Top and long sides of a ceiling fan unit's housing; separate panels close the ends. Datum: centre of the top's outer face, x across, y along, z up.
- Outside 575 x 1175, 230 deep.
- Below, a filter gasket 12 wide seals along each long side, centred 13.5 inside it.
- Air enters at the origin, over a ring with a 250 throat and a 286 mouth; the fan's blades turn 40 below the datum. Keep out fingers and objects over 20, at least 70% open.
- Neighbours' 3.3 holes. Ring: six on 370, from 30°. End panels, y ±580.5: top x ±61, ±183, ±275; sides z −20, −115, −210. Baffles: sides, y ±569.5, z −187.7. Stiffeners: x 0, ±137, ±274, y ±283, ±323. Rails: sides, y ±80, ±240, ±400, z −127.7, −161.7.
- M4 threads: (±200, 212.5), (±200, −240.5), (−214 and −71, 304 and 420); sides y 0, ±480, z −212, 137 N each.
- Supply, M4 clearance about (128, 453): (±60, ±71), (±101, 0), (±82, ±53).
- Cable gland M12: (−118, 384).
- Wiped with alcohol; 1,500 a year.

One sheet makes the top and both sides, so no seam runs along the housing. I take 304 stainless, 0.91 mm thick, which stands alcohol without paint. The flat blank is about 1.08 x 1.18 m. It is punched on a turret press with stock tools, brushed while flat and given four bends.

The lower edges fold inward by 25 mm. That leaves over 5 mm of flat on both sides of the 12 mm gasket and stiffens the long edges.

The inlet guard is punched in the same sheet, which saves a separate grille: 376 squares of 10 mm at a pitch of 11.8 mm. The webs are 1.8 mm wide and the pattern is 72% open. It stays inside a circle of about 267 mm, over the ring's mouth. The finger sets the size of the squares, as the blades turn 40 mm behind them. Squares of 18.5 mm would be 78% open at a pitch of 21 mm and would stop a 20 mm object, but ISO 13857 asks for 120 mm behind them. Behind a 10 mm square it asks for only 25 mm.

The sheet is too thin to tap, so the M4 points are 6 mm holes for closed rivet nuts, which don't leak through the thread. The supply's ten holes are 4.5 mm and the gland's is 12.2 mm.

CAD program (CadQuery, mm):

```python
"""Shell."""

import cadquery as cq

THIN = 0.91
HEAVY = 2.28
NUT_HOLE = {4: 6, 5: 7}
NUT_HEAD = {4: 0.8, 5: 1}
RIVET_HOLE = 3.3
M4_CLEAR = 4.5
GLAND_HOLE = 12.2
LENGTH, WIDTH = 1175, 575
HEIGHT = 230
FLANGE = 25
GUARD_PITCH, GUARD_HOLE, GUARD_CELLS, GUARD_REACH = 11.8, 10, 22, 128  # keeps fingers off the blades
END_RIVET_X, END_RIVET_IN = (-275, -183, -61, 61, 183, 275), 7
CORNER_RIVET_Z = (-20, -115, -210)
STIFFENER_Y, STIFFENER_ROWS, STIFFENER_PITCH = 303, 40, 137
RAIL_RIVET_UP = (16, 50)
RAIL_RIVET_Y = (-400, -240, -80, 80, 240, 400)
BAFFLE_LEG = 20
BAFFLE_RIVET_IN = 18
RING_PCD = 370
RING_H = 32
RING_LAP = 4
WHEEL_T = 3
SHROUD_H = 20
BLADE_H = 82
ROTOR_FLANGE_T = 8
STATOR_H = 18
MOTOR_GAP = 1.5
BUFFER_H = 15
CLAMP_SCREW_UP = 18
CLAMP_Y = (-480, 0, 480)
FRAME = 435
FRAME_Y = -14
FRAME_SCREW_X, FRAME_SCREW_OUT = 200, 9
BOX_AT = (-154, 362)
BOX_SCREW_X = (-60, 83)
BOX_SCREW_Y = 58
GLAND_AT = (36, 22)
SUPPLY_AT = (128, 453)
SUPPLY_STUDS = (164, 106)
SUPPLY_SCREWS = [(-60, -71), (60, -71), (-60, 71), (60, 71), (-101, 0), (101, 0)]
SHROUD_Z = -THIN - RING_H + RING_LAP - SHROUD_H
WHEEL_Z = SHROUD_Z - BLADE_H
ROTOR_Z = WHEEL_Z - WHEEL_T - ROTOR_FLANGE_T
MOTOR_Z = ROTOR_Z - MOTOR_GAP - STATOR_H
DECK_Z = MOTOR_Z - HEAVY - BUFFER_H
RAIL_Z = DECK_Z + NUT_HEAD[5]
BOTH = (-1, 1)

GUARD = [
    (x, y)
    for x in [(i - (GUARD_CELLS - 1) / 2) * GUARD_PITCH for i in range(GUARD_CELLS)]
    for y in [(i - (GUARD_CELLS - 1) / 2) * GUARD_PITCH for i in range(GUARD_CELLS)]
    if (x**2 + y**2) ** 0.5 < GUARD_REACH
]
END_RIVETS = [(x, side * (LENGTH / 2 - END_RIVET_IN)) for side in BOTH for x in END_RIVET_X]
FOOT_SCREWS = [
    (x * FRAME_SCREW_X, FRAME_Y + y * (FRAME / 2 + FRAME_SCREW_OUT)) for x in BOTH for y in BOTH
]
BOX_SCREWS = [(x, side * BOX_SCREW_Y) for x in BOX_SCREW_X for side in BOTH]

# Holes in the side walls, as (y, z); each goes through both walls
CORNER_RIVETS = [(side * (LENGTH / 2 - END_RIVET_IN), z) for side in BOTH for z in CORNER_RIVET_Z]
BAFFLE_END_RIVETS = [
    (side * (LENGTH / 2 - BAFFLE_RIVET_IN), RAIL_Z - BAFFLE_LEG / 2) for side in BOTH
]
RAIL_RIVETS = [(y, RAIL_Z + up) for y in RAIL_RIVET_Y for up in RAIL_RIVET_UP]
CLAMP_SCREWS = [(y, -HEIGHT + CLAMP_SCREW_UP) for y in CLAMP_Y]


def top(part, x=0, y=0):
    return part.faces(">Z").workplane(origin=(x, y, 0))


def side_wall(part):
    return part.faces(">X").workplane(origin=(0, 0, 0))


# Bent sheet: a rounded tube, open along the bottom between the flanges
inside = (
    cq.Workplane("XY", origin=(0, 0, -HEIGHT + THIN))
    .box(WIDTH - 2 * THIN, LENGTH, HEIGHT - 2 * THIN, centered=(True, True, False))
    .edges("|Y")
    .fillet(THIN)
)
opening = cq.Workplane("XY", origin=(0, 0, -HEIGHT)).box(
    WIDTH - 2 * FLANGE, LENGTH, 2 * THIN, centered=(True, True, False)
)
shell = (
    cq.Workplane("XY", origin=(0, 0, -HEIGHT))
    .box(WIDTH, LENGTH, HEIGHT, centered=(True, True, False))
    .edges("|Y")
    .fillet(2 * THIN)
    .cut(inside)
    .cut(opening)
)

# Side walls
shell = side_wall(shell).pushPoints(CORNER_RIVETS + BAFFLE_END_RIVETS + RAIL_RIVETS).hole(RIVET_HOLE)
shell = side_wall(shell).pushPoints(CLAMP_SCREWS).hole(NUT_HOLE[4])

# Top
shell = top(shell).pushPoints(END_RIVETS).hole(RIVET_HOLE, 2 * THIN)
for side in BOTH:
    shell = (
        top(shell, 0, side * STIFFENER_Y)
        .rarray(STIFFENER_PITCH, STIFFENER_ROWS, 5, 2)
        .hole(RIVET_HOLE, 2 * THIN)
    )
shell = top(shell).polarArray(RING_PCD / 2, 30, 360, 6).hole(RIVET_HOLE, 2 * THIN)
shell = top(shell, *BOX_AT).pushPoints([GLAND_AT]).hole(GLAND_HOLE, 2 * THIN)
shell = top(shell, *BOX_AT).pushPoints(BOX_SCREWS).hole(NUT_HOLE[4], 2 * THIN)
shell = top(shell).pushPoints(FOOT_SCREWS).hole(NUT_HOLE[4], 2 * THIN)
shell = top(shell, *SUPPLY_AT).pushPoints(SUPPLY_SCREWS).hole(M4_CLEAR, 2 * THIN)
shell = top(shell, *SUPPLY_AT).rarray(*SUPPLY_STUDS, 2, 2).hole(M4_CLEAR, 2 * THIN)
shell = top(shell).pushPoints(GUARD).rect(GUARD_HOLE, GUARD_HOLE).cutBlind(-2 * THIN)

result = shell
```
